Forty a year are needed of a cover for the open top of a robot's wrist casting. It encloses drive and cables, and carries the status lamp.

Coordinates lie on the casting's flat seat, z outward.

- The casting's rim is a squarish oval, 160 mm in x and 220 mm in y.
- Its opening is 120 × 172 mm, with 45 mm corners, centred on y = −3.
- M4 holes, threaded 7.5 mm deep: (±35, −96), (±70, 0), (±69, 52). The driver comes square to the seat.
- Cables inside, with their clip, rise 36 mm above the seat over a field of 110 × 140 mm.
- The lamp has a 22 mm head and a 14 mm stem. Its head sits at y = 63, z = 80, and its axis leans 30° from z toward +y, which is upright when the tool hangs down.
- Foam gasket round the opening, 4 mm wide, 3 mm thick, to be squeezed by 1 mm.
- Hands may touch it; dust and drips fall on it.

The lamp's place sets the height: the shell has to rise to 80 mm there, so I draw a smooth dome that starts at the casting's rim and closes at 90 mm. That clears the cables easily.

A double-curved shell with a slanting lamp seat would need a complicated mould. At 40 a year it is printed in PA12 and painted outside. The wall is 3 mm.

Three pockets are sunk in the dome down to a flange 6 mm thick, one for the two screws at y = −96 and one on each side. So all six screws are short and a straight driver reaches them. Left plain, the pockets' walls and floors would meet the dome's outside in sharp edges, down to about 65°, where hands can touch them, so these edges are rounded by 1.5 mm. Inside each pocket a radius of 1 mm joins floor and walls, so that the rounding runs round the pocket without a corner. The screws' heads, 7 mm wide, stay 1.5 mm or more from the walls and so clear this radius.

The gasket's groove is 2 mm deep in the flange, which gives the 1 mm squeeze and leaves 4 mm of nylon.

A boss of 28 mm, 9 mm deep, backs the lamp where the dome slopes. It has a 14.2 mm hole for the stem. The lamp is glued in all round, which holds it and keeps drips out of the gap.

The part in CadQuery (millimetres):

```python
"""Wrist cover."""

import math
import cadquery as cq

CLEARANCE = {3: 3.4, 4: 4.5, 5: 5.5, 6: 6.6, 8: 9, 10: 11, 12: 13.5, 16: 17.5}


def oval(a, b, full=2.0):
    """A closed curve with half axes a and b; full is 2 for an ellipse, and more for squarer shoulders."""
    turns = [k * math.pi / 12 for k in range(24)]
    reach = [(abs(math.cos(t)) ** full + abs(math.sin(t)) ** full) ** (-1 / full) for t in turns]
    points = [cq.Vector(a * r * math.cos(t), b * r * math.sin(t), 0) for t, r in zip(turns, reach)]
    return cq.Wire.assembleEdges([cq.Edge.makeSpline(points, periodic=True, parameters=list(range(25)))])


def lofted(sections):
    """A smooth body through sections (place, half axis, half axis, fullness)."""
    return cq.Workplane(obj=cq.Solid.makeLoft([oval(*sizes).moved(place) for place, *sizes in sections]))


def rounded_block(origin, length, width, radius, height):
    """A block with rounded upright edges, its base centred on origin."""
    outline = cq.Sketch().rect(length, width).vertices().fillet(radius)
    return cq.Workplane("XY", origin=origin).placeSketch(outline).extrude(height)


WRIST_SEAM = cq.Location((0, -14, 17), (1, 0, 0), 30)
WRIST_SCREWS = [(side * x, y) for x, y in ((35, -96), (70, 0), (69, 52)) for side in (1, -1)]
CAP_M = 4

WRIST_WINDOW, WRIST_WINDOW_Y = (120, 172, 45, 12), -3
SHELL = 3
GASKET_GROOVE = 2
GASKET_W = 4
GASKET_PLAY = 0.7
WRIST_DOME = [(0, -110, 110, 80), (25, -100, 111, 81), (50, -80, 106, 78), (70, -54, 90, 71), (84, -24, 62, 57), (90, 0, 38, 32)]  # height, y from, y to, half width
WRIST_FLANGE, WRIST_POCKETS = 6, [(0, -111, 88, 40), (84, 27, 40, 68), (-84, 27, 40, 68)]  # x, y, length, width
POCKET_FLOOR_R, POCKET_EDGE_R = 1, 1.5  # radius between a pocket's floor and walls, and of its edges on the dome, which hands touch
LAMP, LAMP_D, LAMP_STEM = cq.Location((0, 0, 118)), 22, 14


def gasket_ring(window, play=0):
    length, width, radius = window[:3]
    outer, inner = [
        rounded_block((0, WRIST_WINDOW_Y, 0), length + 2 * more, width + 2 * more, radius + more, GASKET_GROOVE)
        for more in (2 + GASKET_W + play, 2 - play)
    ]
    return outer.cut(inner)


def wrist_cover_skin(wall=0):
    rows = [(h - wall * h / WRIST_DOME[-1][0], y0 + wall, y1 - wall, w - wall) for h, y0, y1, w in WRIST_DOME]
    skin = lofted([(cq.Location((0, (y0 + y1) / 2, h), (0, 0, 1), 90), (y1 - y0) / 2, w, 3) for h, y0, y1, w in rows])
    for x, y, length, width in WRIST_POCKETS:
        pocket = rounded_block((x, y, WRIST_FLANGE - wall), length + 2 * wall, width + 2 * wall, 8 + wall, 100)
        # With its floor's edge rounded, a pocket's outline on the dome has no corner
        skin = skin.cut(pocket.faces("<Z").edges().fillet(POCKET_FLOOR_R))
    return skin


outside = wrist_cover_skin()
above_flange = cq.Workplane("XY", origin=(0, 0, WRIST_FLANGE)).box(300, 300, 150, centered=(True, True, False))
inside = wrist_cover_skin(SHELL).intersect(above_flange)

length, width, radius, depth = WRIST_WINDOW
opening = rounded_block((0, WRIST_WINDOW_Y, WRIST_FLANGE + 1), length, width, radius, -depth - 1)

# The pockets' outlines are the only openings in a face so far
outlines = [edge for face in outside.faces().vals() for wire in face.innerWires() for edge in wire.Edges()]
cover = outside.newObject(outlines).fillet(POCKET_EDGE_R).cut(inside).cut(opening)

# Lamp seat
lamp = cq.Plane(WRIST_SEAM.inverse * LAMP)
cover = (
    cover.union(cq.Workplane(lamp).circle((LAMP_D + 6) / 2).extrude(-9))
    .cut(cq.Workplane(lamp).circle((LAMP_D + 0.6) / 2).extrude(10))
    .cut(cq.Workplane(lamp).workplane(offset=-12).circle((LAMP_STEM + 0.2) / 2).extrude(13))
)

# Gasket groove and screw holes
screw_holes = (
    cq.Workplane("XY", origin=(0, 0, -0.2))
    .pushPoints(WRIST_SCREWS)
    .circle(CLEARANCE[CAP_M] / 2)
    .extrude(WRIST_FLANGE + 0.4)
)
cover = cover.cut(gasket_ring(WRIST_WINDOW, GASKET_PLAY)).cut(screw_holes)

result = cover
```
